A paving-stone clamp sets the width of one jaw with a long screw. This part anchors that screw in the frame's cross beam.

- Beam: square steel tube 60 x 60 x 3 mm, with a 36 mm hole through both walls on its centre line. Datum: the beam's centre; plus is toward the jaw.
- Screw: M20 x 2.5, entering from the plus side, with a plain 20 mm shank behind the thread.
- At the widest setting the screw's tip is at -39 mm. At the narrowest, its thread ends at +31 mm.
- Load: 15 kN pull toward plus, 17.5 kN at peak, at any setting.
- Turned by hand, outdoors, in wet sand.
- 300 a year.

The pull must reach both walls of a thin tube, so the nut is a round bar right through the beam. It is S355, which welds to the tube, and is turned from bright bar. At 35.8 mm it slips into the 36 mm holes, and its 70 mm length leaves 5 mm proud on each side for a weld.

Only the 36 mm at the minus end are threaded, from -35 to +1 mm. The screw's tip still passes that end by 4 mm at the widest setting, so the whole thread always works. Counting half the thread's cylinder as steel, the peak shear is 17,500 / (π x 20 x 36 / 2) = 15 MPa.

The rest is bored to 21 mm. At the narrowest setting the plain shank reaches in to +31 mm, and a thread there would jam on it. The bore also leads the screw in. The outer edges are broken at both ends.

The part in build123d (millimetres):

```python
"""Spindle nut. Round bar with M20 at its lower end and a clearance bore above.

z = 0 is the nut's minus end and z points to plus; the beam's centre is at z = 35.
"""

from math import radians, sin, tan
from build123d import *

M20 = 20
WELD_PLAY = 0.2
EDGE = 0.5  # chamfer
NUT_D, NUT_L, NUT_THREAD = 36, 70, 36


def closed(spots):
    """A face from (start, middle, end) arcs, or plain corners, joined by straight lines."""
    edges = []
    for (a, m, b), (following, _, _) in zip(spots, spots[1:] + spots[:1]):
        if m is not None:
            edges.append(Edge.make_three_point_arc(a, m, b))
        if (following - b).length > 1e-6:
            edges.append(Edge.make_line(b, following))
    face = Face(Wire(edges))
    return face if face.normal_at().Z > 0 else -face


def corner(before, here, after, r):
    """The arc of radius r that rounds a corner."""
    if not r:
        return here, None, here
    u, v = (before - here).normalized(), (after - here).normalized()
    half = radians(u.get_angle(v)) / 2
    return here + u * (r / tan(half)), here + (u + v).normalized() * (r / sin(half) - r), here + v * (r / tan(half))


def outline(*corners):
    """A face through corners (x, y) or (x, y, radius)."""
    at = [Vector(*c[:2]) for c in corners]
    return closed([corner(at[k - 1], at[k], at[(k + 1) % len(at)], c[2] if len(c) > 2 else 0) for k, c in enumerate(corners)])


def ring(d, wall=0):
    """The section of a round tube, or of a rod."""
    return Face(Wire.make_circle(d / 2), [Wire.make_circle(d / 2 - wall)] if wall else [])


def bush_profile(d, bore, length, edge=EDGE):
    """Half the section of a bush with broken edges, standing on z = 0."""
    r, b = d / 2, bore / 2
    return Plane.XZ * outline((b + edge, 0), (r - edge, 0), (r, edge), (r, length - edge), (r - edge, length), (b + edge, length), (b, length - edge), (b, edge))


with BuildPart() as part:
    revolve(bush_profile(NUT_D - WELD_PLAY, M20, NUT_L), Axis.Z)
    extrude(Plane.XY.offset(NUT_THREAD) * ring(M20 + 1), NUT_L, mode=Mode.SUBTRACT)

result = part.part
```
